A delivery cart needs a table for a 360 x 250 mm drinks tray, 5 kg in all. Take y from the cart's nose and x from its centre line, positive left.

The table rests on a steel cabinet, 412 mm wide on top, from y 200 to 357. The tray's centre is at x -15, y 345, so the table reaches back over the battery, which must not carry it. The cabinet's top has M5 nuts at x ±190, y 277.5 for holding the table. They are open below, and a 24 V motor driver sits under each. Two bolt heads, 12 mm across and 5.4 mm high, stand up at x ±190, y 215.5.

Staff take the table off to change the battery, without a tool. A cloth lies on top, so nothing may stick up. Keep within y 150 to 520 and 300 mm either side of centre. Spills will happen. Volume is 300 a year.

Light, stiff and easy to pocket from both faces: painted plywood suits a removable table. The board is 478 x 310 x 22 mm with 8 mm corner radii, centred 21 mm left of the cart's centre line. It has at least 23 mm of margin round the tray.

Two knurled M5 thumb screws hold it. Their 11.5 mm high heads sink into pockets 12 mm deep, so the cloth lies flat. The pockets are 45 mm wide, which leaves 12.5 mm for fingers round a 20 mm head. Under the heads 10 mm of wood remains, and that sets the thickness.

Closed all round, each finger pocket would hold 17 ml of a spill round its screw, and when the screw comes out, this would run through the open nut onto a motor driver. So a drain slot, 10 mm wide and 12 mm deep like the pocket, leads from each out through the nearer side edge. A film of some 2 mm, or 3 ml, can still cling to the pocket's flat floor, and an open nut would let that through. The cabinet's designer is therefore asked for closed-end M5 clinch nuts at these two places, threaded to at least 7 mm below the cabinet's top: the screws are 16 mm long and reach 6 mm below it.

If all 5 kg stood at the rear edge, 137 mm behind the cabinet, the screws, 80 mm ahead of the cabinet's rear edge, would each hold 42 N.

On the underside, two pockets 16 mm wide and 8 mm deep clear the bolt heads. The router cuts the top first, then the underside.

The model, in FreeCAD:

```python
"""Table board. Two thumb screws in finger pockets under the cloth hold it down, so that it comes off the battery without a tool; two pockets clear the cover's bolts. Origin at the middle of its underside, which lies at x 21, y 340 on the cart."""

import FreeCAD as App
import Part
from FreeCAD import Vector

SIDES = (1, -1)
CABINET_X = 208
CABINET_Y = 200
SIDE_D = 152
COVER_T = 1.5
SIDE_Y = CABINET_Y + COVER_T + SIDE_D / 2
COVER_SCREW = (18, 62)
TABLE_AT, TABLE, TABLE_POCKET, TABLE_HOLE, TABLE_SINK = (21, 340), (478, 310, 22), (16, 8), 6.5, (45, 12)
TABLE_DRAIN = 10


def holes(level, points, d, depth):
    """Holes along z, reaching depth to each side of a level."""
    return [Part.makeCylinder(d / 2, 2 * depth, Vector(x, y, level - depth)) for x, y in points]


def shifted(points, du=0, dv=0):
    return [(u + du, v + dv) for u, v in points]


def both_sides(points):
    return [(side * u, v) for side in SIDES for u, v in points]


COVER_SCREWS = both_sides([(CABINET_X - COVER_SCREW[0], SIDE_Y - COVER_SCREW[1])])
TABLE_SCREWS = both_sides([(CABINET_X - COVER_SCREW[0], SIDE_Y)])


def table_board():
    board = Part.makeBox(*TABLE, Vector(-TABLE[0] / 2, -TABLE[1] / 2, 0))
    return board.makeFillet(8, [e for e in board.Edges if e.BoundBox.ZLength > TABLE[2] / 2])


board = table_board()
cuts = holes(0, shifted(COVER_SCREWS, -TABLE_AT[0], -TABLE_AT[1]), *TABLE_POCKET)
screws = shifted(TABLE_SCREWS, -TABLE_AT[0], -TABLE_AT[1])
cuts += holes(TABLE[2], screws, TABLE_HOLE, TABLE[2])
cuts += holes(TABLE[2], screws, *TABLE_SINK)
for side, (x, y) in zip(SIDES, screws):  # slots drain the finger pockets through the nearer side edge
    x0, x1 = sorted((x, side * (TABLE[0] / 2 + 1)))
    cuts.append(Part.makeBox(x1 - x0, TABLE_DRAIN, TABLE_SINK[1], Vector(x0, y - TABLE_DRAIN / 2, TABLE[2] - TABLE_SINK[1])))
for tool in cuts:
    board = board.cut(tool)

result = board.removeSplitter()
Part.show(result)
```
